The forearm of a palletizing robot turns on a fixed 60 mm shaft between two ears of the lower arm. One end of the shaft needs a piece that fills the ear and passes a nut's pull to the bearings. Along the shaft, from the middle of the joint:

- up to 135: the shaft's seat, ground to 59.98 mm
- 73: outer face of the last taper bearing's inner ring
- 74.5 to 84.5: a 70 x 95 x 10 shaft seal, which turns with the forearm
- 90 to 138: the ear, bored 70 mm
- from 139 to 158: thread M60 x 2, for a nut 13 thick and 80 across

The nut must pull on the bearings and never on the ear. The joint has no play to give away: in a hard stop about 40 kN cross from shaft to ear here. The seal should run for the machine's life in cardboard dust. The piece is fitted from outside, through the ear. 300 a year.

One tube does three jobs here: spacer, seal track and bush. I turn it from 42CrMo4, harden it and grind it, because a seal lip with dust under it cuts a groove into soft steel.

It runs from 73 to 143. That leaves it 5 mm proud of the ear, so the nut meets the sleeve first and its pull goes through the sleeve to the bearing. The press in the ear holds back about 8 kN of it, so the torque that it takes to draw the sleeve in is added to the nut's tightening torque. The nut then ends at 156, still on the thread.

The outside has two diameters. Under the seal it is 69.96, which slides through the 70 bore without being scored on its way in. From 90 outward it is 70.02, a light press in the ear. A short taper between 88 and 90 leads one into the other.

The bore is 60, which leaves a 5 mm wall. It slides over the shaft's seat with 0.02 to spare, and the press in the ear closes that to under 0.01. Against the ear, 40 kN spread over 70 x 48 mm is 12 MPa, so the fit won't hammer loose.

CAD program (build123d, mm):

```python
"""Elbow sleeve."""

import math
from collections import namedtuple
from build123d import *

HEAD_HALF = 138
HEAD_GAP = 90
STOCK = 4
LEAD = 0.8
PLAY = 0.04
SNUG = 0.02
Metric = namedtuple("Metric", "pitch clear head key recess")
METRIC = {3: Metric(0.5, 3.4, 5.5, 2.5, 6.5), 4: Metric(0.7, 4.5, 7, 3, 8), 5: Metric(0.8, 5.5, 8.5, 4, 10), 6: Metric(1, 6.6, 10, 5, 11), 8: Metric(1.25, 9, 13, 6, 15),
          10: Metric(1.5, 11, 16, 8, 18), 12: Metric(1.75, 13.5, 18, 10, 20), 16: Metric(2, 17.5, 24, 14, 26), 20: Metric(2.5, 22, 30, 17, 33), 24: Metric(3, 25, 36, 19, 40)}
Taper = namedtuple("Taper", "name bore od width cup grams")
T32012 = Taper("32012", 60, 95, 23, 17.5, 590)
Seal = namedtuple("Seal", "bore od width")
ELBOW_SEAL = Seal(70, 95, 10)
GROOVE_W = 4
GROOVE_H = 2.3
Facing = namedtuple("Facing", "at d rise cored", defaults=(STOCK + 2, 0))
Drilled = namedtuple("Drilled", "at d depth sink reamed blind", defaults=(0, False, False))
Groove = namedtuple("Groove", "at d")  # for an O-ring of this mean diameter
Tapped = namedtuple("Tapped", "at d depth through fine drilled", defaults=(False, 0, 0))


def pitch_of(hole):
    return hole.fine or METRIC[hole.d].pitch


def core_of(hole):
    """Stock drill and depth for a tapped hole."""
    core = round(hole.d - pitch_of(hole) + 0.01, 1)
    return core if core <= 13 else math.floor(2 * core) / 2, hole.drilled or hole.depth + (0 if hole.through else 3 * pitch_of(hole))


def spun(points):
    """The solid of revolution about z of an outline of (diameter, z)."""
    return Solid.revolve(Face(Wire.make_polygon([(d / 2, 0, z) for d, z in points])), 360, Axis.Z)


def removed(f):
    """The metal that a feature takes away."""
    if isinstance(f, Groove):
        return f.at * spun([(f.d + w, z) for w, z in ((GROOVE_W, 0), (GROOVE_W, -GROOVE_H), (-GROOVE_W, -GROOVE_H), (-GROOVE_W, 0))])
    if isinstance(f, Facing):
        flank = [(f.d, f.rise), (f.d, 0)]
    elif isinstance(f, Tapped):
        core, deep = core_of(f)
        flank = [(f.d, 1), (f.d, -f.depth)] + ([] if f.through else [(core, -f.depth), (core, -deep)])
    else:
        lead = max(f.sink - f.d, 0) / 2 if isinstance(f, Drilled) else f.lead
        flank = [(f.d + 2 * lead, 0)] * bool(lead) + [(f.d, -lead), (f.d, -f.depth)]
    point = 0.3 * (f.d - 0.3 * f.reamed) if isinstance(f, Drilled) and f.blind else 0
    return f.at * spun([(0, flank[0][1]), *flank, (0, flank[-1][1] - point)])


def machine(features):
    add([removed(f) for f in features], mode=Mode.SUBTRACT)


def stepped(start, *steps):
    """One side of a turned outline, from steps of (diameter, up to z)."""
    points = []
    for d, z in steps:
        points += [(d, start), (d, z)]
        start = z
    return points


def turned(outside, inside=None, edge=0.5):
    """The closed outline (diameter, z) of a turned piece, with its square outer corners chamfered."""
    inside = inside or [(0, outside[0][1]), (0, outside[-1][1])]
    loop, outline = [Vector(d / 2, z) for d, z in outside + inside[::-1]], []
    for a, b, c in zip(loop[-1:] + loop, loop, loop[1:] + loop[:1]):
        u, v = (b - a).normalized(), (c - b).normalized()
        size = min(edge, (b - a).length / 3, (c - b).length / 3)
        outline += [b - u * size, b + v * size] if b.X and u.cross(v).Z > 0.99 else [b]
    return [(round(2 * p.X, 3), round(p.Y, 3)) for p in outline]


ELBOW_CUP = 50


def fork_journal(seal, cone, ear, end):
    """The outside of a shaft or sleeve from a cone outward: a land for the seal, then a light press in the fork's ear."""
    return stepped(cone, (seal.bore - PLAY, ear - 2)) + stepped(ear, (seal.bore + SNUG, end))


ELBOW_CONE = ELBOW_CUP + T32012.width
NUT_AT = HEAD_HALF + 5
ELBOW_SLEEVE = turned(fork_journal(ELBOW_SEAL, ELBOW_CONE, HEAD_GAP, NUT_AT), stepped(ELBOW_CONE, (T32012.bore, NUT_AT)), LEAD)
outline = ELBOW_SLEEVE
features = ()

with BuildPart() as part:
    with BuildSketch(Plane.XZ):
        Polygon(*[(d / 2, z) for d, z in outline], align=None)
    revolve(axis=Axis.Z)
    if features:
        machine(features)

result = part.part
```
